- Fixed axle of a powered hub wheel. It carries the wheel and the stator, and leads the cable out. 4,000 a year.
- Datum: the wheel's middle plane; plus is outward.
- Bearing 6001 (bore 12) from +16 to +24, its inner ring sliding under a wave washer that needs a step at +15.2.
- Stator hub, bore 17, from -4 to +11, with a 5 x 5 x 12 key and a 1 mm circlip in front.
- Bearing 6003 (bore 17) from -28 to -18. Behind it a 17 mm bore sleeve reaches to -37 and is clamped against the ring by the nut.
- M16 x 1.5 thread with flats 13 mm across, for a 6 mm torque washer, a chassis plate of up to 7 mm, a 3 mm washer and a 19.6 mm nut.
- A 6.5 mm cable enters at the chassis end. Its cores leave to both sides between the stator hub and the rear bearing.
- Loads: 883 N in the middle plane, 17 N m of reaction torque.
- Damp surroundings outside the seal.

Everything locates on one line, so the axle is turned from 22 mm C45 bar and its seats are ground. The full bar diameter stays as a collar from -18 to -4, which gives both the stator hub and the rear bearing a shoulder.

The cable bore is 8 mm and stops at -12, so the keyed seat and the nose stay solid. A 7 x 10 mm window through the collar lets the cores out where the section is thickest.

The thread is the weakest place. At the chassis face, 43 mm from the load, 883 x 43 / 250 mm³ gives 150 MPa in bending, with the nut's preload on top.

The shoulder ends at -36.5, half a millimetre short of the sleeve's end, so the nut clamps the sleeve and the inner ring and not the axle's own step. The stator seat is 17.02 mm for a light press. Shallow reliefs let the grinding wheel run out at each shoulder. Zinc protects the exposed thread.

The part in OpenSCAD (millimetres):

```openscad
// Axle.

$fn = 96;
eps = 0.01;

LEAD = 0.5;  // lead-in chamfers
FRONT_BEARING = [12, 28, 8];  // 6001: bore, outside, width
REAR_BEARING = [17, 35, 10];  // 6003
FRONT_BEARING_Z = 16;
REAR_BEARING_Z = -28;
NOSE_Z = FRONT_BEARING_Z + FRONT_BEARING[2];
WAVE_HIGH = 0.8;
WAVE_SEAT_Z = FRONT_BEARING_Z - WAVE_HIGH;
JOURNAL_PRESS = 0.006;
CIRCLIP_SLOT = 1.1;
CIRCLIP_GROOVE = 16.2;  // DIN 471, for a 17 mm shaft
COLLAR_D = 22;
COLLAR_FRONT = -4;
COLLAR_REAR = REAR_BEARING_Z + REAR_BEARING[2];
HUB_D = 17;
HUB_PRESS = 0.02;  // the press centres the carrier; key and circlip hold it
HUB_L = 15;
NOSE_PLAY = 0.01;  // the front inner ring slides under its wave washer
RELIEF = 0.15;  // grinding reliefs
HUB_FRONT = COLLAR_FRONT + HUB_L;
NOSE_D = FRONT_BEARING[0] - NOSE_PLAY;
SEAT_D = HUB_D + HUB_PRESS;
JOURNAL_D = REAR_BEARING[0] + JOURNAL_PRESS;
AXLE_GROOVES = [  // diameter, low side
    [CIRCLIP_GROOVE, HUB_FRONT],
    [NOSE_D - 2 * RELIEF, WAVE_SEAT_Z],
    [SEAT_D - 2 * RELIEF, COLLAR_FRONT],
    [JOURNAL_D - 2 * RELIEF, COLLAR_REAR - CIRCLIP_SLOT]
];
SHOULDER_Z = -36.5;
AXLE_END = -74;
THREAD_D = 16;
FLATS = 13;
CABLE_BORE = 8;
BORE_END = -12;
WINDOW_W = 7;
WINDOW_L = 10;
WINDOW_Z = -10.5;
KEY_W = 5;
KEY_L = 12;
KEY_SHAFT_DEPTH = 3;
KEY_Z = COLLAR_FRONT + HUB_L / 2;

nose = NOSE_D / 2;
seat = SEAT_D / 2;
journal = JOURNAL_D / 2;
shank = THREAD_D / 2;
bore = CABLE_BORE / 2;

// Half the axle's section, as (r, z).
module section() {
    difference() {
        polygon([
            [0, NOSE_Z], [nose - LEAD, NOSE_Z], [nose, NOSE_Z - LEAD],
            [nose, WAVE_SEAT_Z], [seat - LEAD, WAVE_SEAT_Z], [seat, WAVE_SEAT_Z - LEAD],
            [seat, COLLAR_FRONT], [COLLAR_D / 2, COLLAR_FRONT],
            [COLLAR_D / 2, COLLAR_REAR], [journal, COLLAR_REAR],
            [journal, SHOULDER_Z + 1], [shank, SHOULDER_Z],
            [shank, AXLE_END + 1.2], [shank - 1.2, AXLE_END],
            [bore + LEAD, AXLE_END], [bore, AXLE_END + LEAD],
            [bore, BORE_END], [0, BORE_END + bore * tan(20)]
        ]);
        for (groove = AXLE_GROOVES)
            translate([groove[0] / 2, groove[1]])
                square([COLLAR_D, CIRCLIP_SLOT]);
    }
}

// A slot along the axle, cut in the x direction.
module slot(length, width, depth, center = false) {
    rotate([90, 0, 90])
        linear_extrude(depth, center = center)
            hull()
                for (side = [1, -1])
                    translate([0, side * (length - width) / 2])
                        circle(d = width);
}

difference() {
    rotate_extrude() section();

    for (side = [1, -1])
        translate([side * (FLATS / 2 + 2), 0, (SHOULDER_Z + AXLE_END - eps) / 2])
            cube([4, THREAD_D + 2 * eps, SHOULDER_Z - AXLE_END + eps], center = true);

    // the cores leave by this window
    translate([0, 0, WINDOW_Z])
        slot(WINDOW_L, WINDOW_W, 2 * COLLAR_D, center = true);

    translate([HUB_D / 2 - KEY_SHAFT_DEPTH, 0, KEY_Z])
        slot(KEY_L, KEY_W, KEY_W);
}
```
